Two jaws hook round the front of a tree while a knife pushes it from behind. Each jaw has two of these plates, 50 mm apart, and the knife passes between them.

Datum: the jaw's pivot, with the jaw open; x points outwards and y to the rear.

- A hub tube of 60 mm outside diameter passes through the plate at the pivot and is welded in.
- A cylinder's 35 mm pin sits at (61.6, 78.8). It pushes with up to 124.7 kN on the pair.
- The jaw swings 64.5° inwards to meet a 230 mm stem. The stem's centre is then 175 mm inboard of the pivot and 151.5 mm ahead of it.
- The jaw must hold 11.7 kN m there, and must not slip on bark.
- 240 plates a year.

The plate has to reach round the stem and bite. Its tip, a 9 mm radius at (173, -168), lands 77 mm ahead of a full stem's centre when the jaw shuts. The hollow behind it stays clear of a full stem, so only the tip bites.

I laser-cut it from 20 mm wear plate of 450 HB, since the tip works against bark and grit. The outline is all arcs and tangents, with no sharp inner corner.

The hook's neck is 77.3 mm wide, between the hollow and the straight back. Two plates give 2 x 20 x 77.3² / 6 = 39,800 mm³, so even the pivot's full 11.7 kN m would make 294 MPa there.

The hub's hole is 60.4 mm, which lets the tube slip in for welding. The pin's hole is reamed to 35 mm in a jig, with a 30 mm radius of plate round it.

CAD program (FreeCAD, mm):

```python
"""Jaw plate."""

import math
import FreeCAD as App
import Part
from FreeCAD import Vector

SLIP = 0.4  # of a hub in the plates that are welded round it, and of a spacer on its pin
JAW_T = 20
JAW_HUB_D = 60
JAW_ROOT = 42
JAW_LEVER, JAW_LEVER_ANGLE = 100, 52
JAW_RAM_PIN = 35
JAW_LEVER_R = 30


def polar(r, angle, about=(0, 0)):
    return about[0] + r * math.cos(math.radians(angle)), about[1] + r * math.sin(math.radians(angle))


def heading(a, b):
    return math.degrees(math.atan2(b[1] - a[1], b[0] - a[0]))


def belt(*circles):
    """The outline that runs anticlockwise over circles (x, y, r), tangent to each; a negative r is a hollow."""
    pairs = list(zip(circles, circles[1:] + circles[:1]))
    normals = [heading(a, b) - math.degrees(math.acos((a[2] - b[2]) / math.dist(a[:2], b[:2]))) for a, b in pairs]
    edges = []
    for (a, b), before, after in zip(pairs, normals[-1:] + normals, normals):
        turn = (after - before) % 360 - 360 * (a[2] < 0)
        start, middle, end = (Vector(*polar(a[2], before + k * turn / 2, a), 0) for k in range(3))
        edges.append(Part.Arc(start, middle, end).toShape())
        edges.append(Part.LineSegment(end, Vector(*polar(b[2], after, b), 0)).toShape())
    return Part.Face(Part.Wire(edges))


JAW_EYE = polar(JAW_LEVER, JAW_LEVER_ANGLE)

outline = belt((0, 0, JAW_ROOT), (60, -41, -25), (40, -140, -125), (173, -168, 9), (122, -84, 105), (*JAW_EYE, JAW_LEVER_R))
part = outline.extrude(Vector(0, 0, JAW_T))
part = part.cut(Part.makeCylinder((JAW_HUB_D + SLIP) / 2, JAW_T))
part = part.cut(Part.makeCylinder(JAW_RAM_PIN / 2, JAW_T, Vector(*JAW_EYE, 0)))

result = part
Part.show(result)
```
